- Closes the base of a robot gripper, centres it in the wrist coupling and carries the control board. Datum: body axis at the coupling face, z upward, x the opening direction.
- Coupling: 71 mm socket, 3 mm deep; 3 mm index pin at (0, 35.5); spring contacts reach up at (0, −19).
- Housing: face at z 3; inside it a 34.5 mm radius room with four pillars, 4.2 mm round each screw. M3 threads at (±21.0, ±23.3); M5 wrist bolts pass at (±26.8, ±17.1) and clamp through this part.
- Board: 1.2 mm thick, underside at z 2.9, M2 screws at (±8, −28.5) and (0, 29.8). A contact block 13 × 5.4 mm hangs 2.6 mm below it at (0, −19). Soldered leads stick out below at (0, −26.4) and (0, 23.6).
- Nothing may stand proud of the coupling face.
- Indoors, IP40; 800 a year.

The wrist bolts squeeze this part between housing and coupling, so it is metal: 6061-T6, milled mostly from the inside and anodised black.

The disc is 71 mm across and 3 mm thick, which fills the socket, with a notch for the index pin. It keeps its full thickness round the wrist bolts, where the clamping force passes. A lip rises 1.4 mm into the housing's room with 0.05 mm play and follows the pillars, so it both centres the cover and sets its angle.

Inside, the floor is 1.2 mm thick, which leaves 1.7 mm under the board. Reliefs 0.5 mm deeper clear the two rows of soldered leads, and the floor there is down to 0.7 mm. Three bosses carry the board and give its M2 screws 2.5 mm of thread. These holes run through to the coupling face, so each 4 mm screw has a 0.3 mm washer under its head and ends 0.4 mm short of it. Without the washer it would end only 0.1 mm short, and ISO 4762 lets that screw be 0.24 mm longer, so a tip could stand 0.14 mm proud. With it, even the longest screw stays 0.16 mm inside.

The contact block shows through a 14.6 × 7 mm window. The M3 heads are countersunk 0.1 mm below the face, so the coupling seats flat.

The part in build123d (millimetres):

```python
"""Bottom cover."""

import math
from build123d import *

def polar(length, angle):
    return Vector(length, 0).rotate(Axis.Z, angle)


CLEAR = {2: 2.2, 2.5: 2.9, 3: 3.4, 5: 5.3}
SUNK_HEAD = 2.24  # ISO 10642: head diameter over thread diameter
LEAD_IN = 0.3
BASE_Z = 3
MOUNT_AT = polar(63.5 / 2, 32.5)  # four M5 x 35 to the wrist coupling
BAY_R = 34.5
BAY_CORNER = 5.2
PILLAR_R = 4.2
COVER_SCREW_AT = polar(31.4, 48)
COVER_D = 71  # spigot for the wrist coupling
COVER_FLOOR, LIP_H, LIP_PLAY, LIP_W = 1.2, 1.4, 0.05, 1.2
INDEX_D, INDEX_DEPTH = 3, 2  # notch for the coupling's index pin
BOARD_Z = 2.9
BOARD_BOSS_R = 2.8
BOARD_SCREWS = [(-8, -28.5), (8, -28.5), (0, 29.8)]  # M2 x 4, each on a 0.3 washer that keeps its tip inside the coupling face
CONTACT_AT = (0, -19)
CONTACT_PITCH = 2.54
CONTACT_WINDOW = (14.6, 7, 1.6)
HEADER_AT = (0, 23.6)
HEADER_COLUMNS = 6
LAMP_LEADS_AT, LEAD_RELIEF = (0, -26.4), (6, 0.5)  # width and depth of the reliefs under soldered leads
LEAD_ROWS = [(LAMP_LEADS_AT, CONTACT_PITCH), (HEADER_AT, (HEADER_COLUMNS - 1) * CONTACT_PITCH)]
MIN = (Align.CENTER, Align.CENTER, Align.MIN)
MAX = (Align.CENTER, Align.CENTER, Align.MAX)


def belt(wheels):
    """A face whose edge runs anticlockwise on tangents round circles (x, y, r); r < 0 is a hollow, 0 a sharp corner."""
    runs, edges = [], []
    for (x0, y0, r0), (x1, y1, r1) in zip(wheels, wheels[1:] + wheels[:1]):
        way = math.atan2(y1 - y0, x1 - x0) - math.asin((r1 - r0) / math.hypot(x1 - x0, y1 - y0))
        out = Vector(math.sin(way), -math.cos(way))
        runs.append((Vector(x0, y0) + out * r0, Vector(x1, y1) + out * r1, r1))
    for (start, end, r), (onward, _, _) in zip(runs, runs[1:] + runs[:1]):
        edges.append(Edge.make_line(start, end))
        if r:
            edges.append(Edge.make_tangent_arc(end, end - start, onward))
    return Face(Wire(edges))


def four(x, y):
    return [(x, y), (-x, y), (-x, -y), (x, -y)]


def sunk_hole(size, depth, below=0.0):
    """A clearance hole whose countersink lets the head lie so far below the face."""
    mouth, bore = SUNK_HEAD * size / 2 + below, CLEAR[size] / 2
    Cylinder(bore, depth, align=MAX, mode=Mode.SUBTRACT)
    Cone(bore, mouth, mouth - bore, align=MAX, mode=Mode.SUBTRACT)


def faces_at(half):
    """The two sides of a plate, each looking outward."""
    return Plane.XY.offset(half), Plane((0, 0, -half), (1, 0, 0), (0, 0, -1))


def bay_outline(inset=0.0):
    """The round room in the base, with a pillar for each pair of screws."""
    pillars = [belt([(*bolt, PILLAR_R + inset), (*screw, PILLAR_R + inset)]) for bolt, screw in zip(four(MOUNT_AT.X, MOUNT_AT.Y), four(COVER_SCREW_AT.X, COVER_SCREW_AT.Y))]
    with BuildSketch() as bay:
        Circle(BAY_R - inset)
        add(pillars, mode=Mode.SUBTRACT)
        fillet(bay.vertices().filter_by(lambda v: abs(math.hypot(v.X, v.Y) - BAY_R + inset) < 0.01 and abs(v.Y) > 1), BAY_CORNER - inset)
    return bay.face()


def cover_relief():
    """The hollow under the board, less the three bosses that carry it."""
    room, bosses = bay_outline(LIP_W), [belt([(x, y, BOARD_BOSS_R), (1.3 * x, 1.3 * y, BOARD_BOSS_R)]) for x, y in BOARD_SCREWS]
    with BuildSketch() as relief:
        add(room)
        add(bosses, mode=Mode.SUBTRACT)
        fillet(relief.vertices().filter_by(lambda v: min(boss.distance_to(v) for boss in bosses) < 0.01 and room.outer_wire().distance_to(v) < 0.01), 1.6)
    return relief.face()


with BuildPart() as cover:
    Cylinder(COVER_D / 2, BASE_Z, align=MIN)
    chamfer(cover.edges().sort_by(Axis.Z)[0], LEAD_IN)
    extrude(bay_outline(LIP_PLAY), BASE_Z + LIP_H, dir=(0, 0, 1))
    extrude(Plane.XY.offset(BOARD_Z) * bay_outline(LIP_W), 5, dir=(0, 0, 1), mode=Mode.SUBTRACT)
    extrude(Plane.XY.offset(COVER_FLOOR) * cover_relief(), 5, dir=(0, 0, 1), mode=Mode.SUBTRACT)
    with BuildSketch(Plane.XY.offset(COVER_FLOOR)):
        for at, length in LEAD_ROWS:
            with Locations(at):
                SlotCenterToCenter(length, LEAD_RELIEF[0])
    extrude(amount=-LEAD_RELIEF[1], mode=Mode.SUBTRACT)
    with BuildSketch():
        with Locations(CONTACT_AT):
            RectangleRounded(*CONTACT_WINDOW)
        with Locations(*four(MOUNT_AT.X, MOUNT_AT.Y)):
            Circle(CLEAR[5] / 2)
        with Locations(*BOARD_SCREWS):
            Circle(2 / 2)
    extrude(amount=BASE_Z, mode=Mode.SUBTRACT)
    with Locations(faces_at(0)[1]), Locations(*four(COVER_SCREW_AT.X, COVER_SCREW_AT.Y)):
        sunk_hole(3, BASE_Z, 0.1)
    with Locations((0, COVER_D / 2)):
        Cylinder(INDEX_D / 2, INDEX_DEPTH, align=MIN, mode=Mode.SUBTRACT)

result = cover.part
```
